Three of these are needed a year, one for each hip of a small hand-moved robot in a dry classroom. The pin joins a forked arm to a fixed lug and turns with the arm.

Measured along the pin from the fork's first outer face:
- The fork's second outer face is at 27 mm. Its bores are 3.03 mm, opened to 5 mm at both outer faces.
- Two nylon bushes, bore 3.04 mm, sit between the cheeks and need a smooth surface.
- Beyond 27 mm come a 0.5 mm washer, a 13.5 mm spring pushing with 93 N, another washer and a 4 mm M3 lock nut.
- Free, the spring is 19.5 mm long.

Each cheek loads the pin with up to 117 N sideways, 5.5 mm from the middle of a bush to the middle of the cheek. The pin goes in at the first face, under a ceiling 6.6 mm above the axis. A hub screw hangs from it to 4 mm above the axis, 7 mm nearer the robot's middle than the axis and 3.5 mm out from that face. The arm swings from 15° to 80° below level.

A 3 mm rod of half-hard phosphor bronze does this with one thread and one bend, so no head has to be turned or fixed on. Bronze runs dry in nylon and bends cold.

Bending stress is 117 N × 5.5 mm over 2.65 mm³, about 243 MPa, which the full 3 mm section bears in half-hard rod, with its yield of about 350 MPa, but not in soft rod. The thread therefore has to stay out of the joint. It covers only the last 12 mm and starts 9 mm beyond the fork.

Washers, spring and nut end at 45.5 mm. The shank is 48 mm long, so 2.5 mm stands proud and the nut still locks when it is let back by 1 mm.

At the other end the rod turns through 90° at a 3 mm radius into a tail that reaches 11 mm from the axis. It bears on the cheek against the spring's pull, at any angle that clears the ceiling and the hub screw through the arm's whole swing. The bore's 5 mm mouth makes room for the bend.

The model, in CadQuery:

```python
"""Hip pin. The tail lies on z = 0 and points along +x; the shank points to -z."""

import cadquery as cq

screw_d = 3
nut_h = 4
washer_t = 0.5
pin_bend_r, pin_tail = 3, 11
pin_proud = 2.5
spring_fitted = 13.5
blade_w = 27
spring_seat = blade_w + washer_t + spring_fitted  # from the pin's tail
nut_seat = spring_seat + washer_t
pin_length = nut_seat + nut_h + pin_proud

path = (
    cq.Workplane("XZ")
    .moveTo(0, -pin_length)
    .lineTo(0, screw_d / 2 - pin_bend_r)
    .tangentArcPoint((pin_bend_r, screw_d / 2), relative=False)
    .lineTo(pin_tail, screw_d / 2)
)

pin = (
    cq.Workplane("XY", origin=(0, 0, -pin_length))
    .circle(screw_d / 2)
    .sweep(path)
    .faces("%PLANE")
    .edges()
    .chamfer(screw_d / 10)
)

result = pin
```
